Sensors and electronics of a small robot sit on one flat upper deck. Origin at its centre, x left, y rear.

It stands on four M3 pillars at (±28.5, ±59). Above it, a circuit board stands on M3 pillars at (33.5, 71), (-21.5, 71), (33.5, -29) and (-21.5, -29).

A micro servo drops in from above. Its body is 22.8 mm long and 12.2 mm wide, centred at (0, -58.6), and its ears lie on top with M2 holes at y -44.5 and -72.7. A flat lead, 3.3 mm wide, leaves the body's front face low down. The lead passes back up through the deck near (4, -17) with its plug, 7.6 × 2.5 mm.

Two infrared sensors each need an M3 screw at (±32, -78).

Motor leads climb past on the left, just outside x 40; stay within x ±40 and y ±95. Pupils may put 0.5 kg on it. Please allow for other pillar positions in later builds. Quantity: 3,000 a year.

Everything here is a hole in a flat plate, so I laser-cut it from 3 mm black acrylic; at 3,000 a year that needs no tool.

With 0.5 kg in the middle of the 118 mm between pillars, and about 60 mm of width left beside the lead's hole, the stress is 5 × 118 / 4 / (60 × 3² / 6) = 1.6 MPa, which is low even for a brittle plastic.

The plate is 170 × 78 mm. That leaves 5.3 mm of material round the infrared sensors' screw holes at the front corners.

The servo's opening has 0.3 mm of play on each side. A notch at its front, 4.2 mm wide, lets the lead through as the servo drops in. An 18 × 12 mm slot brings the lead up again with its plug on.

The main pillars stand in slots from y 27 to 63 at each end, with shorter slots midway, so they can be moved for other builds.

The part in CadQuery (millimetres):

```python
"""Deck."""

import cadquery as cq

M3_CLEAR = 3.4
PILLAR_X = 28.5
ACRYLIC, CUT_PLAY = 3, 0.3                    # play on each side of what sits in a laser-cut opening
DECK_L, DECK_W = 170, 78
DECK_SLOT_Y0, DECK_SLOT_Y1, MID_SLOT_L = 27, 63, 18
CABLE_HOLE_X, CABLE_HOLE_Y, CABLE_HOLE_L, CABLE_HOLE_W = 4, -17, 18, 12
PAN_Y = -64
SERVO_L = 22.8
SERVO_W = 12.2
SERVO_OFFSET = 5.4
SERVO_HOLES = 28.2
SERVO_Y = PAN_Y + SERVO_OFFSET
SERVO_NOTCH_W, SERVO_NOTCH_L = 4.2, 1.7       # lets its lead through the deck, under the front ear
IR_X = 32
IR_Y = -78
BOARD_X = 6
BOARD_Y = 21
BOARD_HOLES = [(i * 27.5, j * 50) for i in (-1, 1) for j in (-1, 1)]
SHORT_PILLARS = [(BOARD_X + u, BOARD_Y + v) for u, v in BOARD_HOLES]

deck = (
    cq.Workplane("XY")
    .rect(DECK_W, DECK_L)
    .extrude(ACRYLIC)
    .edges("|Z")
    .fillet(2)
    .pushPoints([(i * PILLAR_X, j * (DECK_SLOT_Y0 + DECK_SLOT_Y1) / 2) for i in (-1, 1) for j in (-1, 1)])
    .slot2D(DECK_SLOT_Y1 - DECK_SLOT_Y0, M3_CLEAR, 90)
    .cutBlind(ACRYLIC)
    .pushPoints([(-PILLAR_X, 0), (PILLAR_X, 0)])
    .slot2D(MID_SLOT_L, M3_CLEAR, 90)
    .cutBlind(ACRYLIC)
    .pushPoints([(CABLE_HOLE_X, CABLE_HOLE_Y)])
    .slot2D(CABLE_HOLE_L, CABLE_HOLE_W)
    .cutBlind(ACRYLIC)
    .pushPoints(SHORT_PILLARS + [(-IR_X, IR_Y), (IR_X, IR_Y)])
    .circle(M3_CLEAR / 2)
    .cutBlind(ACRYLIC)
)

# seat of an SG90 servo
seat = (
    cq.Workplane("XY", origin=(0, SERVO_Y, 0))
    .rect(SERVO_W + 2 * CUT_PLAY, SERVO_L + 2 * CUT_PLAY)
    .extrude(ACRYLIC)
    .edges("|Z")
    .fillet(0.5)
)
screw_holes = (
    cq.Workplane("XY", origin=(0, SERVO_Y, 0))
    .pushPoints([(0, -SERVO_HOLES / 2), (0, SERVO_HOLES / 2)])
    .circle(1.1)
    .extrude(ACRYLIC)
)

# notch for its lead, open to the front screw's hole
notch = (
    cq.Workplane("XY", origin=(0, SERVO_Y - SERVO_L / 2, 0))
    .rect(SERVO_NOTCH_W, 2 * SERVO_NOTCH_L)
    .extrude(ACRYLIC)
    .edges("|Z")
    .fillet(0.5)
)
notch_opening = (
    cq.Workplane("XY", origin=(0, SERVO_Y - SERVO_L / 2, 0))
    .rect(2.2, SERVO_HOLES - SERVO_L)
    .extrude(ACRYLIC)
)

result = deck.cut(seat).cut(screw_holes).cut(notch).cut(notch_opening)
```
